Design the cover that carries a motor's shaft seal and clamps its front bearing. Depths run rearward from the front of the motor's pilot, which the cover may not pass.

The flange has a recess 89 across with its floor at 8. Inside that, a 62 bore holds the bearing, whose outer ring begins at 10. The flange offers four M4 threads on a 76 circle. The seal is 30 x 45 x 7. On the shaft, a circlip 38.6 across turns between 8.5 and 10, just before the bearing's inner ring, which is 40.2 across; neither may be touched, nor the bearing's shields inside 55.

The shaft can pull the bearing against the cover with 580 N. Oil stands in front, and the joint with the flange must be tight to IP67. 20,000 a year.

The cover has to press on the bearing, not on the recess. Its plate is therefore 7.85 thick and stands 0.15 off the recess's floor, while a spigot of 61.85 reaches the outer ring at 10. Inside 55 the spigot's face is set back by 0.7, clear of the shields. Behind the seal's seat the bore is 41, which clears the circlip by 1.2 a side.

An O-ring of 1.5 cord lies in a groove 1.0 deep in the back. With the 0.15 gap it is squeezed by 23%.

It is die-cast in A380; the seal bore and spigot are turned and the groove is milled. Eight pockets, 4 deep, thin the plate between ribs. Four notches, 4.6 deep and open to the edge, sink the M4 heads 0.6 below the front.

CAD program (CadQuery, mm):

```python
"""Seal cover."""

import math
import cadquery as cq

PILOT_H = 3
STOCK = 0.5  # on machined faces of die castings
CORE_DRAFT = 2
CAST_R = 0.6
EDGE = 0.3
COVER_SLIP = 0.15
CLEAR = {2.5: 2.9, 3: 3.4, 4: 4.5, 5: 5.5}
CORD, REBATE_W, REBATE_DEEP = 1.5, 2.2, 1.15  # O-rings and their rebates
FRONT_BEARING, FRONT_BEARING_AT = (30, 62, 16), 7
SHOULDER_D = 55
NIP = 0.15  # the seal cover stands this far off its recess, so that its spigot clamps the front bearing's outer ring
COVER_D = 88
COVER_RECESS_DEEP = 5
COVER_T, COVER_L = PILOT_H + COVER_RECESS_DEEP - NIP, PILOT_H + FRONT_BEARING_AT
COVER_RING_D, COVER_GROOVE_DEEP = 65, REBATE_DEEP - NIP  # the O-ring in its back
COVER_GROOVE = ((COVER_RING_D + CORD - REBATE_W) / 2, (COVER_RING_D + CORD + REBATE_W) / 2)
COVER_LIP_D, COVER_RELIEF = 41, 0.7  # behind the seal, clear of shield and inner ring
COVER_PCD, COVER_NOTCH_W, COVER_NOTCH_DEEP = 76, 11, 4.6
POCKET_R0, POCKET_R1, POCKET_RIB, POCKET_ANGLE = 25.7, 41, 3.4, 28
POCKET_DEEP, POCKET_SLOPE, POCKET_CORNER, POCKET_FLOOR_R, POCKET_RIM_R = 4, 16, 3, 1.5, 0.8
SEAL_OD = 45
SEAL_W = 7
SEAL_SUNK = 0.5


def polar(radius, angle):
    return radius * math.cos(math.radians(angle)), radius * math.sin(math.radians(angle))


def circle_of(pcd, count, start=0):
    return [polar(pcd / 2, start + 360 * k / count) for k in range(count)]


def lean(depth, angle=CORE_DRAFT):
    return depth * math.tan(math.radians(angle))


COVER_SCREWS = circle_of(COVER_PCD, 4, 45)


def turned(points):
    """A solid of revolution about the z axis, from (radius, z) corners."""
    return cq.Workplane("XZ").polyline(points).close().revolve(360, (0, 0, 0), (0, 1, 0))


def pocket_pair():
    """The cores of a pair of pockets, on either side of the rib on the x axis."""
    rib = POCKET_RIB / 2
    wedge = [(rib / math.tan(math.radians(POCKET_ANGLE)), rib), (2 * POCKET_R1, rib), polar(2 * POCKET_R1, POCKET_ANGLE)]
    outline = (
        cq.Sketch()
        .circle(POCKET_R1)
        .circle(POCKET_R0, mode="s")
        .polygon(wedge + wedge[:1], mode="i")
        .vertices()
        .fillet(POCKET_CORNER)
    )
    pocket = (
        cq.Workplane("XY")
        .placeSketch(outline)
        .extrude(POCKET_DEEP, taper=POCKET_SLOPE)
        .faces(">Z")
        .edges()
        .fillet(POCKET_FLOOR_R)
    )
    return pocket, pocket.mirror("XZ")


def cover_turning():
    """What the lathe takes: the seal's bore, and the back with the spigot that clamps the bearing's outer ring."""
    far, c, back = COVER_D / 2 + 2, EDGE, COVER_L
    spigot, bore, lip, seat = (FRONT_BEARING[1] - COVER_SLIP) / 2, SEAL_OD / 2, COVER_LIP_D / 2, SEAL_SUNK + SEAL_W
    inside = [(0, 0), (bore + 0.3, 0), (bore, 0.8), (bore, seat), (lip, seat), (lip, back)]
    return inside + [(spigot - c, back), (spigot, back - c), (spigot, COVER_T), (far, COVER_T), (far, back + 2), (0, back + 2)]


def cover_casting():
    back, end, relief = COVER_T + STOCK, COVER_L + STOCK, COVER_L - COVER_RELIEF
    rim, spigot, bore, lip, seat = COVER_D / 2, FRONT_BEARING[1] / 2 + STOCK, SEAL_OD / 2, COVER_LIP_D / 2 - STOCK, SEAL_SUNK + SEAL_W - STOCK
    section = [(bore - 0.3, 0), (rim - lean(back), 0), (rim, back), (spigot + 0.1, back), (spigot - 0.1, end), (SHOULDER_D / 2 + 0.3, end),
               (SHOULDER_D / 2 - 0.5, relief), (lip - 0.1, relief), (lip + 0.1, seat), (bore - 0.7, seat)]
    rounded = [section[k] for k in (1, 3, 6, 9)]
    casting = (
        turned(section)
        .edges("%CIRCLE")
        .filter(lambda e: any(math.dist((e.radius(), e.Center().z), corner) < 0.01 for corner in rounded))
        .fillet(CAST_R)
    )

    pockets = pocket_pair()
    for angle in (0, 90, 180, 270):
        for pocket in pockets:
            casting = casting.cut(pocket.rotate((0, 0, 0), (0, 0, 1), angle))
    # the bore and the outer edge are centred on the axis, the pockets' rims are not
    casting = casting.faces("<Z").edges().filter(lambda e: e.Center().Length > 1).fillet(POCKET_RIM_R)

    notches = (
        cq.Workplane("XY")
        .polarArray((COVER_PCD + COVER_NOTCH_W) / 2, 45, 360, 4)
        .slot2D(2 * COVER_NOTCH_W, COVER_NOTCH_W)
        .extrude(COVER_NOTCH_DEEP, taper=POCKET_SLOPE / 2)
        .faces(">Z")
        .edges()
        .fillet(CAST_R)
    )
    return casting.cut(notches)


cover = cover_casting().cut(turned(cover_turning()))
cover = cover.cut(cq.Workplane("XY").pushPoints(COVER_SCREWS).circle(CLEAR[4] / 2).extrude(COVER_L))

# O-ring groove
groove = (
    cq.Workplane("XY")
    .workplane(offset=COVER_T)
    .circle(COVER_GROOVE[1])
    .circle(COVER_GROOVE[0])
    .extrude(-COVER_GROOVE_DEEP)
)
cover = cover.cut(groove)

result = cover
```
